One wall stands on each side of the battery in a pallet truck's head and stiffens the 8 mm rail below it, which brings in up to 0.6 kN m of bending on a twisted floor. All lengths here are ahead of the fork heel, all heights above the floor. The rail's top is at 83 mm and its front end at 170; a bulkhead stands at 12.5 and a front wall, from height 14 up, at 247.5. The battery's floor, a 6 mm plate at heights 18 to 24, is welded in between the two walls and rails. An electronics plate rests at height 203, with 4.5 mm holes at 48 and 235 and a 4 mm dowel at 165. On one of the two walls hang a contactor (holes at 219, heights 36 and 92), a main fuse (232; 114 and 186) and a fuse block (203; 129 and 191). Cables and hoses cross up to 29 ahead, between heights 98 and 139; a clip-on rubber trim, 1.5 mm thick and 47 mm long, keeps them off the wall's upright edge. Yearly need: 600.

The wall does two jobs, as side of the battery bay and as gusset for the rail. I cut it by laser from 8 mm S355, the rail's thickness, so it stands flush on the rail and is welded to it, the bulkhead, the front wall and the battery's floor.

Ahead of the rail's end it reaches down to 14 mm, which gives the front wall a weld 189 mm high and the battery's floor a side to be welded to. A notch at the bulkhead, 18.5 mm deep from height 95 to 150, lets the lines cross. Its inner corners have a 4 mm radius, which leaves 47 mm of straight edge for the trim. Above and below it the wall still meets the bulkhead.

The top edge has two M4 threads, 10 mm deep, and a 4 mm dowel hole, 8 mm deep, all made after welding so that heat can't shift them. Six M4 holes carry the switchgear. Both walls get them, so one drawing serves both sides.

The model, in CadQuery:

```python
"""Bay wall. Side of the battery bay and inner root gusset; the notch lets cables and hoses cross the head."""

import cadquery as cq

BELLY = 14
HEAD_L = 260
COVER_T = 1.5
SKIRT_T = 3
RAIL_T = 8
PLATE_T = 10
RAIL_FRONT = -170
RAIL_TOP = 83
BAY_TOP, BAY_NOTCH_Z, BAY_NOTCH_Y = 203, (95, 150), -31
COVER_SHIM = 1  # the cover drops over the frame with this play; a washer at each rear screw takes it up
BULKHEAD_REAR = -COVER_T - COVER_SHIM
BULKHEAD_Y = BULKHEAD_REAR - PLATE_T
WALL_FRONT = -HEAD_L + COVER_T + SKIRT_T
WALL_Y = WALL_FRONT + RAIL_T
SHELF_SCREWS_Y = (-235, -48)
DOWEL_D = 4
DOWEL_DEPTH = 8
SHELF_DOWEL_Y = -165
TAB_L = 12
CONTACTOR, CONTACTOR_AT = (44, 44, 48), (-219, 64)  # these three hang on the left bay wall, at (y, z)
FUSE, FUSE_AT = (24, 60, 26), (-232, 150)
BRANCH_FUSES, BRANCH_AT = (28, 50, 56), (-203, 160)
PITCH = {3: 0.5, 4: 0.7, 5: 0.8, 6: 1, 8: 1.25}
EDGE_THREAD = 10


def tab_holes(size, at):
    reach = size[1] / 2 + TAB_L / 2
    return [(at[0], at[1] + side * reach) for side in (1, -1)]


def blind_threads(body, places, m, depth):
    """Tapped holes into the faces at these places; the drill goes three pitches deeper."""
    return (
        body.pushPoints(places).hole(m, depth)
        .pushPoints(places).hole(m - PITCH[m], depth + 3 * PITCH[m])
    )


SWITCHGEAR_HOLES = tab_holes(CONTACTOR, CONTACTOR_AT) + tab_holes(FUSE, FUSE_AT) + tab_holes(BRANCH_FUSES, BRANCH_AT)

low, high = BAY_NOTCH_Z
wall = (
    cq.Workplane("YZ")
    .polyline([(WALL_Y, BELLY), (RAIL_FRONT, BELLY), (RAIL_FRONT, RAIL_TOP), (BULKHEAD_Y, RAIL_TOP), (BULKHEAD_Y, low), (BAY_NOTCH_Y, low),
               (BAY_NOTCH_Y, high), (BULKHEAD_Y, high), (BULKHEAD_Y, BAY_TOP), (WALL_Y, BAY_TOP)])
    .close()
    .extrude(RAIL_T / 2, both=True)
    .edges("|X")
    .edges(cq.selectors.BoxSelector((-1, BAY_NOTCH_Y - 1, low - 1), (1, BAY_NOTCH_Y + 1, high + 1)))
    .fillet(4)
)
wall = wall.copyWorkplane(cq.Workplane("YZ", origin=(RAIL_T / 2, 0, 0))).pushPoints(SWITCHGEAR_HOLES).hole(4)

top = cq.Workplane("XY", origin=(0, 0, BAY_TOP))
wall = blind_threads(wall.copyWorkplane(top), [(0, y) for y in SHELF_SCREWS_Y], 4, EDGE_THREAD)
wall = wall.copyWorkplane(top).pushPoints([(0, SHELF_DOWEL_Y)]).hole(DOWEL_D, DOWEL_DEPTH)

result = wall
```
